Two dummy optical sights flank the dome on a 1/64 toy tank's turret. Seen from the side, each should read as a round camera head above a second, rounded housing. One shape must serve both sides; that makes 200,000 a year.

It sits on a flat upright wall, 1.8 thick, with a lamp's leads just behind. Take the upper of two 1.5 mm holes as the datum; the lower one is 4.4 straight below. You have 2.5 ahead, where a rib stands, 4 behind, 5 above, 10 below and 6 outward. Nothing may reach the leads.

It does no work, but children lift the tank by whatever sticks out, so reckon with 1.5 N on it in any direction. Indoor use.

For one shape to serve both sides it has to be the same fore and aft, so everything is built round an upright middle plane.

The head is a drum 4.7 across and 4.4 deep, with a chamfered rim and a shallow dish as its glass. Its middle is 0.8 above the datum. Below it stands a pot, also 4.7 wide, 4.2 high and 4.1 deep, with a curved front. A 2.4 wide neck joins the two, and a narrow tail hangs under the pot. At 4.7 wide it clears the rib by 0.15.

Two pegs, 1.4 across and 1.2 long, keep it upright and stop short of the leads behind the 1.8 wall. Glue on pegs and flat back carries the 1.5 N.

ABS, injection moulded, parted on the flat back so that everything draws one way. A 1.2 hole, 2.9 deep, cores the drum from behind. The pot stays solid, so it sets the cooling time and may sink slightly. Its flat top and underside, up to 4.1 deep, would drag in the mould if they stood square to the back, so each leans in by 1°, which takes 0.07 off it at the front.

CAD program (CadQuery, mm):

```python
"""Sight."""

import cadquery as cq

PEG = 1.4
SIGHT_DRUM_Z = 17
SIGHT_POT_Z = 11.8


def make_sight():
    """A drum above a pot; its back lies on y = 0 and it stands out toward -y. z = 0 is the drum's middle, 0.8 above the datum, the upper hole."""
    pot = SIGHT_POT_Z - SIGHT_DRUM_Z
    sight = (
        cq.Workplane("XY", origin=(0, 0, pot - 3))
        .moveTo(-2.3, -1.9)
        .lineTo(-2.35, 0)
        .lineTo(2.35, 0)
        .lineTo(2.3, -1.9)
        .threePointArc((0, -4.1), (-2.3, -1.9))
        .close()
        .extrude(6)
    )
    # The pot's top and underside lean in by 1 degree, to leave the mould
    sight = sight.intersect(
        cq.Workplane("XZ", origin=(0, 0, pot - 0.1)).rect(6, 4.2).extrude(5, taper=1)
    )
    drum = (
        cq.Workplane("XY")
        .polyline([(0, 0), (2.35, 0), (2.3, -3.9), (1.9, -4.4), (1.5, -4.4), (1.4, -4.2), (0, -4.2)])
        .close()
        .revolve(360, (0, 0, 0), (0, 1, 0))
    )
    neck = (
        cq.Workplane("XZ", origin=(0, 0, pot / 2))
        .placeSketch(cq.Sketch().rect(2.4, -pot).vertices().fillet(0.6))
        .extrude(2.9, taper=2)
    )
    rib = (
        cq.Workplane("XZ", origin=(0, 0, pot - 1.6))
        .placeSketch(cq.Sketch().rect(1.2, 3.2).vertices().fillet(0.3))
        .extrude(2.6, taper=2)
    )
    sight = sight.union(drum).union(neck).union(rib)
    # Pegs and coring
    for z in (-0.8, pot):
        sight = sight.union(
            cq.Workplane("ZX", origin=(0, 0, z)).circle(PEG / 2).extrude(1.2, taper=2)
        )
    return sight.cut(
        cq.Workplane("XZ", origin=(0, 0, 0.8)).circle(1.2 / 2).extrude(2.9, taper=1)
    )


result = make_sight()
```
